Main frame of a flat servomotor, shaft horizontal, shedding 170 W to still air together with the 300 × 300 × 12 aluminium plate that the motor is mounted on; jet-proof. Depths in mm from the mounting face, angles seen from the rear.
- Front flange: register 137, depth 9–14; four M3 on circle 146 from 0°.
- Stator: 133 across, stands at 58; M3, six on 125 from 30°, twelve on 106 from 15°; two 3 mm pins on 112 from 0°.
- Connection board: 95 across, depth 60.5–62.1; ears to radius 57.7 at 210° and 240°; headers 18.5 × 7.6 at radius 42, 285°, and 7.4 × 4.4 at 44.3, 240°.
- Bearing with shim: 52 across, 53.5–69, pushed rearward by 1.95 kN.
- Resolver: 36.8 across, from 73; three M3 on 43 from 60°.
- Rear housing: bore 106, from 66; four M3 on 118 from 45°; 3 mm pin at radius 57, 144.5°.
- Label: M3, 39 × 29.5, on top at 36.3.
- Earth: M4, radius 39, 80°.
2,000 yearly.

Still air and a horizontal shaft call for fins that stand upright, so they run round the barrel as rings: six, 11.8 mm high, at 9 mm pitch. Die-casting in A380 gives them at this volume. Four slides form them and meet in the corner notches, and the flanks have 3° of draft.

The barrel's wall is about 3 to 4 mm between the fins. The fits are turned after casting: flange register, stator floor, bearing bore, resolver seat and rear spigot.

The floor is 8 mm thick. Its M3 holes are threaded 5.25 mm deep, and their drill points stop 1 mm short of the far face, so no screw hole bypasses a seal. The rear spigot carries an O-ring groove.

In the middle of the floor a dish makes room for the board, with two windows for its headers. The dish's hub holds the bearing. Its 4.5 mm ledge takes 1.95 kN at 1,950 / (π × 52 × 4.5) = 2.7 MPa of shear. Under the label the middle fins are cut down, and rails and bosses carry it.

The model, in build123d:

```python
"""Housing."""

import math
from functools import cache
from build123d import *

FLANGE_Z = 9
RIM_PCD = 146
RIM_DEPTH = 7
REGISTER_D, REGISTER_Z = 137, 14  # H7/g6 in the housing
FINS, FIN_PITCH, FIN_Z = 6, 9, 13.3
FIN_D, BARREL_D = 165, 141.4
FIN_TIP, FIN_DRAFT = 2.2, 3  # the tips are fully round
FIN_BEVEL = 1.1
SEAM_W, SEAM_H = 0.5, 0.2  # a raised line across the fins at 0° and 180°; no seam, as the slides meet in the notches
NOTCH_CORNER, NOTCH_FLANK, NOTCH_R, NOTCH_DRAFT, NOTCH_FLARE = 48, 18.5, 11, 3, 36  # a notch in the fins at each corner, 45° from the flange's screws
OCTAGON_AF, OCTAGON_TRIM = 152.6, 37.5  # the flange's seat; every second corner is cut back
WEB_R, WEB_W = 78.5, 4.4  # round-nosed webs behind the octagon's corners
TOP_FLAT, PAD_Y, RAIL_W, PLATE_DEPTH = 76.7, 79, 3, 6  # the middle fins are cut down under the rating plate
PLATE_W = 46
PLATE_L = 36.5
PLATE_Z = 36.3
PLATE_EDGE = 3.5
BORE_D, FLOOR_Z, BACK_Z, BACK_D = 136, 58, 66, 132  # mouth of the cast bore, stator floor and rear face
FLOOR_DEPTH = 5.25  # every hole in the floor is blind, so that none passes the O-rings
DISH_D, DISH_Z, DISH_T = 98, 66.5, 4.5  # the dish holds the connection board and carries the rear bearing
REAR_BOSS_D, REAR_BOSS_Z, HUB_HOLE_D, HUB_END_Z = 60, 73.5, 34, 78
POCKET_R, POCKET_W, POCKET_H = 58.6, 9, 5.5  # room in the floor for the board's ears
WINDOW_PLAY, LATCH_ROOM = 0.7, 2.8  # round the board's headers where they pass the dish
EARTH_R, EARTH_ANGLE, EARTH_BOSS_D, EARTH_DEPTH = 39, 80, 8, 7.5
REAR_BORE = 106
REAR_Z = 97.5
TIE_PCD = 118
LOBE_ANGLES = (54.5, 144.5)
LOBE_R = 57
PHASE_PLUG = (3, 5.7, 7.6, 14.8, 1.4)
PTC_PLUG = (2, 3, 4.4, 9.9, 0.6)
PHASE_PLUG_AT = (42, 285)
PTC_PLUG_AT = (44.3, 240)
PLUG_WALL = 0.7
BEARING_D = 52
BEARING_W = 15
REAR_BEARING_Z = 53.5
SHIM_T = 0.5
TEETH = 12
TOOTH_PCD = 106
LAMINATIONS = 15
LAMINATION_T = 0.5
YOKE_OD = 133
YOKE_PCD = 125
YOKE_SCREWS = 6
PIN_PCD = 112
PIN_D = 3
PIN_DEPTH = 5.7
PTC_ANGLES = (210, 240)
BOARD_OD = 95
RESOLVER_D = 36.8
RESOLVER_Z = 73
CLEAT_PCD, CLEAT_ANGLE, CLEAT_DEPTH = 43, 60, 6
SLIP, EASY, PRESS = 0.04, 0.1, 0.01  # on the diameter
BOND = 0.1  # a glue line
LEAD_IN, EDGE, STOCK, DRAFT = 0.5, 0.3, 0.4, 1.5
GROOVE_W = 2
GROOVE_H = 1.15
GROOVE_LAND = 1.5
PITCH = {2.5: 0.45, 3: 0.5, 4: 0.7, 5: 0.8, 6: 1}  # ISO 261
SMALL, EARTH_SCREW = 3, 4  # most screws are M3
LAST_FIN_Z = FIN_Z + (FINS - 1) * FIN_PITCH
YOKE_Z = FLOOR_Z - LAMINATIONS * LAMINATION_T
SHOULDER_Z = REAR_BEARING_Z + BEARING_W + SHIM_T


def sin(angle):
    return math.sin(math.radians(angle))


def cos(angle):
    return math.cos(math.radians(angle))


def tan(angle):
    return math.tan(math.radians(angle))


def polar(radius, angle):
    return radius * cos(angle), radius * sin(angle)


def circle_of(diameter, count, start=0):
    return [polar(diameter / 2, start + 360 * k / count) for k in range(count)]


RIM_HOLES = circle_of(RIM_PCD, 4)
TIE_HOLES = circle_of(TIE_PCD, 4, 45)
YOKE_HOLES = circle_of(YOKE_PCD, YOKE_SCREWS, 30)
PIN_HOLES = circle_of(PIN_PCD, 2)
CLEAT_HOLES = circle_of(CLEAT_PCD, 3, CLEAT_ANGLE)
EARTH_HOLE = polar(EARTH_R, EARTH_ANGLE)
TOOTH_ANGLES = [360 / TEETH * (k + 0.5) for k in range(TEETH)]
TOOTH_HOLES = circle_of(TOOTH_PCD, TEETH, TOOTH_ANGLES[0])
CLOCK_HOLE = polar(LOBE_R, LOBE_ANGLES[1])
PLATE_HOLES = [(i * (PLATE_W / 2 - PLATE_EDGE), k * (PLATE_L / 2 - PLATE_EDGE)) for i in (-1, 1) for k in (-1, 1)]
BOARD_PLUGS = ((PHASE_PLUG, PHASE_PLUG_AT), (PTC_PLUG, PTC_PLUG_AT))
UP = (Align.CENTER, Align.CENTER, Align.MIN)
DOWN = (Align.CENTER, Align.CENTER, Align.MAX)


def top_plane(y, z):
    """A face that looks up, with its origin at depth z; its own y points to the front."""
    return Plane((0, y, z), x_dir=(1, 0, 0), z_dir=(0, 1, 0))


def on_spoke(at, z):
    """A place at (radius, angle), with its y pointing outward."""
    return Rot(0, 0, at[1] - 90) * Pos(0, at[0], z)


def plug_length(plug):
    return plug[0] * plug[1] + 2 * PLUG_WALL


def section(points, corners=()):
    """Half a section through the axis from (radius, z) points; corners are (index, radius) to round."""
    with BuildSketch(Plane.XZ) as half:
        Polygon(*points, align=None)
        for index, radius in corners:
            fillet(half.vertices().sort_by_distance((*points[index], 0))[0], radius)
    return half.sketch


def o_ring_groove(diameter, z):
    """Cuts the groove in a spigot, from depth z rearward."""
    bottom, top = diameter / 2 - GROOVE_H, diameter / 2
    revolve(section([(top, z), (bottom, z), (bottom, z + GROOVE_W), (top, z + GROOVE_W)]), Axis.Z, mode=Mode.SUBTRACT)


def drilled(diameter, depth, align=DOWN):
    """Blind holes at the active locations, which end in the drill's point."""
    radius, way = diameter / 2, 1 if align == UP else -1
    add(revolve(section([(0, 0), (radius, 0), (radius, way * depth), (0, way * (depth + radius / tan(59)))]), Axis.Z, mode=Mode.PRIVATE), mode=Mode.SUBTRACT)


def tapped(size, depth, align=DOWN):
    """Blind tapped holes at the active locations, drilled two pitches deeper than the thread."""
    Cylinder(size / 2, depth, align=align, mode=Mode.SUBTRACT)
    drilled(size - PITCH[size], depth + 2 * PITCH[size], align)


def cast_bore(z):
    """(radius, z) of the housing's bore, which narrows rearward by its draft."""
    return BORE_D / 2 - (z - FLANGE_Z + STOCK) * tan(DRAFT), z


def cast_dish(less=0.0):
    """(radius, z) of the room behind the stator, from the bearing boss's end to the floor; its corners are bevelled."""
    boss, dish, bevel = REAR_BOSS_D / 2 + less, DISH_D / 2 - less, 1
    return [(boss - 0.2, REAR_BEARING_Z - STOCK), (boss + 0.4, DISH_Z - bevel), (boss + 0.4 + bevel, DISH_Z),
            (dish - 0.5 - bevel, DISH_Z), (dish - 0.5, DISH_Z - bevel), (dish, FLOOR_Z - STOCK)]


def fin_half(radius):
    """Half a fin's thickness on its flanks."""
    return FIN_TIP / 2 / cos(FIN_DRAFT) + ((FIN_D - FIN_TIP) / 2 - radius) * tan(FIN_DRAFT)


def barrel_section():
    """The housing's wall as cast, from the last fin over the rear face and the bearing boss to the flange's seat, and round the fins."""
    barrel, tip, s = BARREL_D / 2, FIN_D / 2, STOCK
    spigot, seat, dish_back = REAR_BORE / 2 + s, YOKE_OD / 2 - s, DISH_Z + DISH_T
    hub_foot = (RESOLVER_D / 2 + 3.8, REAR_BOSS_Z)
    wall = [
        (BACK_D / 2, BACK_Z + s), (spigot + 0.2, BACK_Z + s), (spigot, dish_back), (REAR_BOSS_D / 2 + 1, dish_back), (REAR_BOSS_D / 2 - 1.5, REAR_BOSS_Z),
        hub_foot, (RESOLVER_D / 2 + 3.6, HUB_END_Z + s), (RESOLVER_D / 2 - s, HUB_END_Z + s),
        (RESOLVER_D / 2 - s - 0.3, RESOLVER_Z + s), (HUB_HOLE_D / 2 - s, RESOLVER_Z + s), (HUB_HOLE_D / 2 - s + 0.2, SHOULDER_Z - s),
        (BEARING_D / 2 - 2 * s, SHOULDER_Z - s), (BEARING_D / 2 - s, REAR_BEARING_Z - s), *cast_dish(),
        (seat - 0.3, FLOOR_Z - s), (seat, YOKE_Z - 0.5), cast_bore(YOKE_Z - 1.5), cast_bore(FLANGE_Z - s), (barrel + 0.6, FLANGE_Z - s)]
    nose = tip - FIN_TIP / 2 * (1 - sin(FIN_DRAFT))  # where the flanks meet the tip's arc
    foot, root = barrel + FIN_BEVEL, fin_half(barrel) + FIN_BEVEL
    fins = [FIN_Z + k * FIN_PITCH for k in range(FINS)]

    def flank(z, side, radius):
        return radius, z + side * fin_half(radius)

    with BuildSketch(Plane.XZ) as half:
        with BuildLine():
            Polyline(flank(LAST_FIN_Z, 1, nose), flank(LAST_FIN_Z, 1, barrel), *wall, flank(FIN_Z, -1, barrel + 0.8), flank(FIN_Z, -1, nose))
            for z in fins:
                ThreePointArc(flank(z, -1, nose), (tip, z), flank(z, 1, nose))
            for z, after in zip(fins, fins[1:]):
                Polyline(flank(z, 1, nose), flank(z, 1, foot), (barrel, z + root), (barrel, after - root), flank(after, -1, foot), flank(after, -1, nose))
        make_face()
        fillet(half.vertices().sort_by_distance((*hub_foot, 0))[0], 1.5)
    return half.sketch


def notch_cutter():
    """What a corner notch takes from the fins; it leaves their edges rounded."""
    corner = Vector(NOTCH_CORNER, NOTCH_CORNER)
    flank = corner + polar(NOTCH_FLANK, -NOTCH_DRAFT)
    mouth = flank + polar(10, -NOTCH_FLARE)
    deep, half = 0.8, fin_half(BARREL_D / 2) + 0.2
    with BuildPart() as cutter:
        with BuildLine() as way:
            FilletPolyline(mouth, flank, corner, (flank.Y, flank.X), (mouth.Y, mouth.X), radius=(3, NOTCH_R, 3))
        with BuildSketch(Plane(mouth, x_dir=polar(1, 90 - NOTCH_FLARE), z_dir=polar(1, -NOTCH_FLARE))):
            with Locations((-deep, 0)):
                Rectangle(NOTCH_R + deep - 0.05, BACK_Z + 2, align=Align.MIN)
            radius = (half**2 + deep**2) / (2 * deep)
            with Locations([(-radius, FIN_Z + k * FIN_PITCH) for k in range(FINS)]):
                Circle(radius, mode=Mode.SUBTRACT)
        sweep(path=way.wire())
    return cutter.part


def web_outline(reach, across, width):
    """A round-nosed web that runs from the barrel out along +x, with draft for its slide."""
    root = math.sqrt((BARREL_D / 2 - 1.5) ** 2 - across**2)
    flare = width / 2 + (reach - root) * tan(3)
    with BuildSketch() as web:
        with BuildLine():
            Polyline((reach, across - width / 2), (root + across / root * flare, across - flare), (root - across / root * flare, across + flare), (reach, across + width / 2))
            ThreePointArc((reach, across + width / 2), (reach + 0.47 * width, across), (reach, across - width / 2))
        make_face()
    return web.sketch


def ear_pockets(less=0.0):
    """Room in the floor for the two ears of the connection board."""
    with BuildPart() as pockets:
        with BuildSketch(Plane.XY.offset(FLOOR_Z + POCKET_H)), Locations([Rot(0, 0, angle) * Pos(POCKET_R - less, 0) for angle in PTC_ANGLES]):
            RectangleRounded(POCKET_R - BOARD_OD / 2 + 3, POCKET_W - 2 * less, 1.5, align=(Align.MAX, Align.CENTER))
        extrude(amount=-POCKET_H - 1, taper=-4)
    return pockets.part


def header_windows():
    """The cores that open the dish for the board's two headers and their latches."""
    with BuildPart() as windows:
        for plug, at in BOARD_PLUGS:
            with BuildSketch(Plane(on_spoke(at, DISH_Z + DISH_T))), Locations((0, (WINDOW_PLAY - LATCH_ROOM) / 2)):
                RectangleRounded(plug_length(plug) + 2 * WINDOW_PLAY, plug[2] + WINDOW_PLAY + LATCH_ROOM, 1.2)
            extrude(amount=-DISH_T - 1, taper=-3)
    return windows.part


@cache
def housing_casting():
    """Die casting: the halves draw along the axis, and four slides that meet at the notches form the fins."""
    with BuildPart() as casting:
        with BuildSketch(Plane.XY.offset(FIN_Z)) as octagon:
            RegularPolygon(OCTAGON_AF / 2, 8, major_radius=False, rotation=22.5)
            with PolarLocations(0, 4), Locations((-OCTAGON_TRIM, polar(BARREL_D / 2, 60)[1])):
                Rectangle(16, 16, align=(Align.MAX, Align.MIN), mode=Mode.SUBTRACT)
            fillet(octagon.vertices().filter_by(lambda v: math.hypot(v.X, v.Y) > OCTAGON_AF / 2 + 3), 4)
        extrude(amount=FLANGE_Z - STOCK - FIN_Z, taper=DRAFT)
        Cylinder(BARREL_D / 2 - 1, FIN_Z + 1, align=UP, mode=Mode.SUBTRACT)
        revolve(barrel_section(), Axis.Z)

        with BuildSketch(Plane.XY.offset(FIN_Z)):
            with PolarLocations(0, 4):
                add(web_outline(*polar(WEB_R, 22.5), WEB_W))
                add(web_outline(*polar(WEB_R, -22.5), WEB_W))
                add(web_outline(RIM_PCD / 2, 0, 7))  # takes a rim screw
        extrude(amount=FIN_PITCH)
        with PolarLocations(0, 4):
            add(notch_cutter(), mode=Mode.SUBTRACT)
        with BuildSketch(Plane.XZ):
            offset(Plane.XZ.to_local_coords(barrel_section()), SEAM_H)
            with Locations((OCTAGON_AF / 2 - 7, FLANGE_Z + 1)):
                Rectangle(FIN_D, LAST_FIN_Z - FLANGE_Z - 0.7, align=Align.MIN, mode=Mode.INTERSECT)
            mirror(about=Plane.YZ)
        extrude(amount=SEAM_W / 2, both=True)

        # seat of the rating plate: two rails and four bosses across the cut-down fins
        with Locations(top_plane(TOP_FLAT, FIN_Z + (FINS - 1) * FIN_PITCH / 2)):
            Box(FIN_D / 2, (FINS - 2) * FIN_PITCH, 10, align=UP, mode=Mode.SUBTRACT)
        with BuildSketch(top_plane(PAD_Y, PLATE_Z)):
            with GridLocations(PLATE_W - RAIL_W - 1, 1, 2, 1):
                Rectangle(RAIL_W, PLATE_L - 2 * PLATE_EDGE)
        extrude(amount=-12.5, taper=-2)
        with Locations(top_plane(PAD_Y, PLATE_Z)), Locations(*PLATE_HOLES):
            Cone(PLATE_EDGE + 0.3, PLATE_EDGE - 0.1, 12.3, align=DOWN)

        # bosses for the cleats and the earth screw, and room for the connection board
        with Locations(Plane.XY.offset(HUB_END_Z + STOCK)):
            with Locations(*circle_of(CLEAT_PCD + 1.6, 3, CLEAT_ANGLE)):
                Cone(4, 3.7, HUB_END_Z - REAR_BOSS_Z + 1, align=DOWN)
            with Locations(EARTH_HOLE):
                Cone(EARTH_BOSS_D / 2 + 0.4, EARTH_BOSS_D / 2, HUB_END_Z - DISH_Z - DISH_T + 1, align=DOWN)
        add([ear_pockets(), header_windows()], mode=Mode.SUBTRACT)
    return casting.part


def housing_profile():
    """(radius, z) runs that are turned on the casting: stator seat and bearing bore from the front, resolver seat and spigot from the rear."""
    register, seat, bore, spigot, c = REGISTER_D / 2, YOKE_OD / 2 + BOND, (BEARING_D + PRESS) / 2, (REAR_BORE - EASY) / 2, LEAD_IN
    resolver, hole, spigot_end = (RESOLVER_D + SLIP) / 2, HUB_HOLE_D / 2, DISH_Z + DISH_T
    return (
        [(register + c, FLANGE_Z), (register, FLANGE_Z + 2 * c), (register, REGISTER_Z + c), (seat, REGISTER_Z + c), (seat, FLOOR_Z), (DISH_D / 2 - 1, FLOOR_Z)],
        [(bore + 2 * c, REAR_BEARING_Z - 2 * c), (bore, REAR_BEARING_Z), (bore, SHOULDER_Z), (hole, SHOULDER_Z)],
        [(resolver + EDGE, HUB_END_Z), (resolver, HUB_END_Z - EDGE), (resolver, RESOLVER_Z), (hole, RESOLVER_Z)],
        [(spigot - 9 * c, HUB_END_Z), (spigot, spigot_end - c), (spigot, BACK_Z), (BARREL_D / 2, BACK_Z)])


stator_seat, bearing_bore, resolver_seat, spigot = housing_profile()
far = FIN_D / 2 + 1
with BuildPart() as housing:
    add(housing_casting())
    revolve(section([
        (0, 0), (far, 0), (far, FLANGE_Z), *stator_seat, (stator_seat[-1][0], bearing_bore[0][1]), *bearing_bore,
        *resolver_seat[::-1], *spigot, (far, REAR_Z), (0, REAR_Z)]), Axis.Z, mode=Mode.SUBTRACT)
    o_ring_groove(REAR_BORE, BACK_Z + GROOVE_LAND)
    with Locations(Plane.XY.offset(FLANGE_Z)), Locations(*RIM_HOLES):
        tapped(SMALL, RIM_DEPTH, UP)
    with Locations(top_plane(PAD_Y, PLATE_Z)), Locations(*PLATE_HOLES):
        tapped(SMALL, PLATE_DEPTH)
    with Locations(Plane.XY.offset(HUB_END_Z)):
        with Locations(*CLEAT_HOLES):
            tapped(SMALL, CLEAT_DEPTH)
        with Locations(EARTH_HOLE):
            tapped(EARTH_SCREW, EARTH_DEPTH)
    with Locations(Plane.XY.offset(BACK_Z)):
        with Locations(*TIE_HOLES):
            tapped(SMALL, FLOOR_DEPTH)
        with Locations(CLOCK_HOLE):
            drilled(PIN_D - 2 * PRESS, PIN_DEPTH)
    with Locations(Plane.XY.offset(FLOOR_Z)):
        with Locations(*YOKE_HOLES, *TOOTH_HOLES):
            tapped(SMALL, FLOOR_DEPTH, UP)
        with Locations(*PIN_HOLES):
            drilled(PIN_D - 2 * PRESS, PIN_DEPTH, UP)

result = housing.part
```
